- Bottom plate of a desktop stone-sorting robot. It stands on a table and ties the other units together.
- Datum: a vertical axis through the plate; x to the right, y to the back, in mm.
- Three brass posts, M3 thread 8 deep, carry an upper deck at (0, -91.5), (35, 19) and (-35, 19).
- Four brass posts, M3 with the lower 6 mm of thread free, carry a controller at (63.5, 76.2), (62.3, 27.9), (11.5, 71.1) and (11.5, 43.1).
- All posts are 4.7 across flats.
- A battery box, 94 x 77, about 175 g, is centred at (-39, 60.5). It sticks down on two pads, 19 x 50, centred at (-55, 54) and (-12, 54), and may overhang.
- Sorted stones fall beside the strip |x| < 13, forward of y = -25, and should reach the table.
- A thumb presses down with 30 N at (56, 67).
- Indoors; pupils rebuild it often. It must not rock or scratch the table.
- 300 a year.

The plate has to join seven posts and a battery box, yet leave the table free where stones fall. That gives a T: a body 140 wide from y = -19 to 85, and a leg 26 wide that runs to the front post. The throats are rounded at 6 mm and the outer corners at 10 mm.

I cut it by laser from 3 mm clear acrylic. It lies on the table, so the 30 N press does not bend it and it needs no ribs.

Screw heads must not stand proud. M3 x 6 wafer heads, 5 x 0.9, sit in flat seats 5.5 wide and 1.1 deep, cut from below after the laser, so they end 0.2 mm inside the sheet. A flat seat does not wedge the acrylic apart as a countersink would. The 1.9 mm left under each head lets 4.1 mm of screw into the post. At the leg's end the seat leaves only 1.25 mm of wall, which is the spot to watch.

The model, in CadQuery:

```python
"""Base."""

import cadquery as cq

SHEET = 3.0
CORNER_R = 10.0
LEG_W, LEG_END = 26.0, -95.5
BASE_W, BASE_FRONT, BASE_THROAT_R = 140.0, -19.0, 6.0
BASE_BACK = 85.0  # under the controller and the battery box
M3_CLEAR = 3.2
RECESS_D, RECESS_DEPTH = 5.5, 1.1  # flat seats for the heads under the base
DECK_POSTS = [(0.0, -91.5), (35.0, 19.0), (-35.0, 19.0)]
UNO_HOLES = [(14.0, 2.5), (15.2, 50.8), (66.0, 7.6), (66.0, 35.6)]
UNO_AT = (77.5, 78.7)  # the board is turned half round

UNO_POSTS = [(UNO_AT[0] - x, UNO_AT[1] - y) for x, y in UNO_HOLES]
BASE_HOLES = DECK_POSTS + UNO_POSTS


def tee(width, front, back, throat_r):
    """The T-shaped outline that base and deck share."""
    throats = cq.selectors.BoxSelector((-LEG_W, front - 1, -1), (LEG_W, front + 1, SHEET + 1))
    return (
        cq.Workplane("XY")
        .polyline([
            (-LEG_W / 2, LEG_END),
            (LEG_W / 2, LEG_END),
            (LEG_W / 2, front),
            (width / 2, front),
            (width / 2, back),
            (-width / 2, back),
            (-width / 2, front),
            (-LEG_W / 2, front),
        ])
        .close()
        .extrude(SHEET)
        .edges("|Z and (<X or >X or <Y)")
        .fillet(CORNER_R)
        .edges("|Z")
        .edges(throats)
        .fillet(throat_r)
    )


base = tee(BASE_W, BASE_FRONT, BASE_BACK, BASE_THROAT_R)
holes = cq.Workplane("XY").pushPoints(BASE_HOLES).circle(M3_CLEAR / 2).extrude(SHEET)
recesses = cq.Workplane("XY").pushPoints(BASE_HOLES).circle(RECESS_D / 2).extrude(RECESS_DEPTH)

result = base.cut(holes).cut(recesses)
```
